- Purpose: the upper deck of a camera quadcopter, under a strapped-on battery.
- It rests on ten standoffs, 5 mm in diameter with M3 threads. From the hub centre, y to the nose, they stand at (±23.75, ±23.75), (±13.5, 68.5), (±17, -35) and (±17, -66).
- A rubber pad, 22 x 112 mm, is glued to the outer face, centred on the hub.
- Battery and camera press with up to 100 N at full thrust, mostly over the four hub standoffs.
- A camera 19 mm wide sits between the nose standoffs and looks forward.
- The antenna socket needs a 6.5 mm hole near the tail, clear of the pad.
- The strap wraps round the edges and must not be cut.
- Number a year: 2,000. Keep it light.

With ten supports the deck needs little thickness, so it is routed from 2 mm carbon-epoxy sheet. The body is 30 mm wide, which gives the 22 mm pad a margin of 4 mm a side.

Four wings reach out to the hub standoffs. Each takes about 25 N on a lever of 8.75 mm from the body's edge, where the wing is 22 mm wide: 25 × 8.75 / (22 × 2² / 6) = 15 MPa. Their roots are rounded to R8 on the slanted side and R2 on the other. The other standoffs get ears of 3.5 mm radius.

Four windows, 20 x 8 mm, take out about 2 g and still leave the pad 7 mm of glued width on each side. A notch 16 mm wide relieves the front edge over the camera. The antenna hole is at y = -70, 14 mm behind the pad's end.

The battery face has a 0.4 mm chamfer, and tumbling rounds the other edges for the strap.

CAD program (build123d, mm):

```python
"""Top plate. Built with its battery side up."""

import math
from build123d import *

TOP_T = 2
EDGE_BREAK = 0.4  # round the face that takes the screws; tumbling rounds the other edges, to spare leads and straps
LEAD_IN = 0.3  # at the mouths of screw holes
INSIDE_R = 2  # smallest inside corner of an outline
M3_CLEAR = 3.2
HUB_SQUARE = 47.5  # hub standoffs; a 46 x 44 speed controller with R3 corners passes between them
EAR_R = 3.5
NOSE_X, NOSE_Y = 13.5, 68.5
BAY_X, BAY_FRONT_Y, BAY_REAR_Y = 17, -35, -66  # a 30 x 30 video transmitter with R2 corners passes between these standoffs
TOP_W = 30
TOP_TAIL_Y = -75.5
TOP_CORNER_R = 3
WING_ANGLE = 55
WING_R = 8
NOTCH_W, NOTCH_Y, NOTCH_R = 16, 68, 2  # relief between the nose ears
WINDOW_L, WINDOW_W, WINDOW_PITCH, WINDOWS = 20, 8, 27, 4
ANTENNA_HOLE, ANTENNA_Y = 6.5, -70  # standard SMA bulkhead socket


def square(side, y=0):
    """The corners of a square hole pattern on the centre line."""
    return [(sx * side / 2, y + sy * side / 2) for sx, sy in ((1, 1), (-1, 1), (-1, -1), (1, -1))]


def polar(length, angle):
    return Vector(length * math.cos(math.radians(angle)), length * math.sin(math.radians(angle)))


HUB_POINTS = square(HUB_SQUARE)
END_POINTS = [(side * x, y) for x, y in ((NOSE_X, NOSE_Y), (BAY_X, BAY_FRONT_Y), (BAY_X, BAY_REAR_Y)) for side in (1, -1)]
STANDOFF_POINTS = END_POINTS + HUB_POINTS
WINDOW_POINTS = [(0, (k - (WINDOWS - 1) / 2) * WINDOW_PITCH) for k in range(WINDOWS)]


def inside_corners(face):
    """The vertices at which an outline turns sharply inward."""
    found = []
    for corner in face.outer_wire().vertices():
        probes = [Vector(corner) + polar(0.05, angle) for angle in range(5, 360, 15)]
        if sum(face.is_inside(probe) for probe in probes) > len(probes) / 2 + 1:
            found.append(corner)
    return found


def top_outline():
    """A narrow deck with four wings to the hub standoffs, ears at the others and a notch over the camera."""
    ear = Vector(HUB_POINTS[0])
    flank = ear + polar(EAR_R, WING_ANGLE - 90)
    foot = Vector(TOP_W / 2, flank.Y - (flank.X - TOP_W / 2) * math.tan(math.radians(WING_ANGLE)))
    crown = ear + Vector(0, EAR_R)
    with BuildSketch() as outline:
        with BuildLine():
            Polyline(crown, (0, crown.Y), (0, foot.Y), foot, flank)
            TangentArc(flank, crown, tangent=flank - foot)
        make_face()
        mirror(about=Plane.YZ)
        mirror(about=Plane.XZ)
        with Locations((0, TOP_TAIL_Y)):
            Rectangle(TOP_W, NOSE_Y - TOP_TAIL_Y, align=(Align.CENTER, Align.MIN))
        fillet(outline.vertices().group_by(Axis.Y)[0], TOP_CORNER_R)
        fillet([v for v in inside_corners(outline.face()) if abs(v.Y) < ear.Y], WING_R)
        with Locations((0, NOSE_Y)):
            SlotCenterToCenter(2 * NOSE_X, 2 * EAR_R)
        with Locations(*END_POINTS[2:]):
            Circle(EAR_R)
        fillet(inside_corners(outline.face()), INSIDE_R)
        with Locations((0, NOTCH_Y)):
            RectangleRounded(NOTCH_W, 2 * NOTCH_W, NOTCH_R, align=(Align.CENTER, Align.MIN), mode=Mode.SUBTRACT)
        fillet([v for v in outline.vertices().group_by(Axis.Y)[-1] if abs(v.X) < NOSE_X - 1], NOTCH_R)
    return outline.sketch


outline = top_outline()
with BuildPart() as plate:
    extrude(outline, TOP_T, dir=(0, 0, 1))
    chamfer(plate.edges().group_by(Axis.Z)[-1], EDGE_BREAK)
    with Locations(Plane.XY.offset(TOP_T)):
        with Locations(*STANDOFF_POINTS):
            CounterSinkHole(M3_CLEAR / 2, M3_CLEAR / 2 + LEAD_IN, counter_sink_angle=90)
        with Locations((0, ANTENNA_Y)):
            Hole(ANTENNA_HOLE / 2)
    with BuildSketch():
        with Locations(*WINDOW_POINTS):
            SlotOverall(WINDOW_L, WINDOW_W, rotation=90)
    extrude(amount=TOP_T, mode=Mode.SUBTRACT)

result = plate.part
```
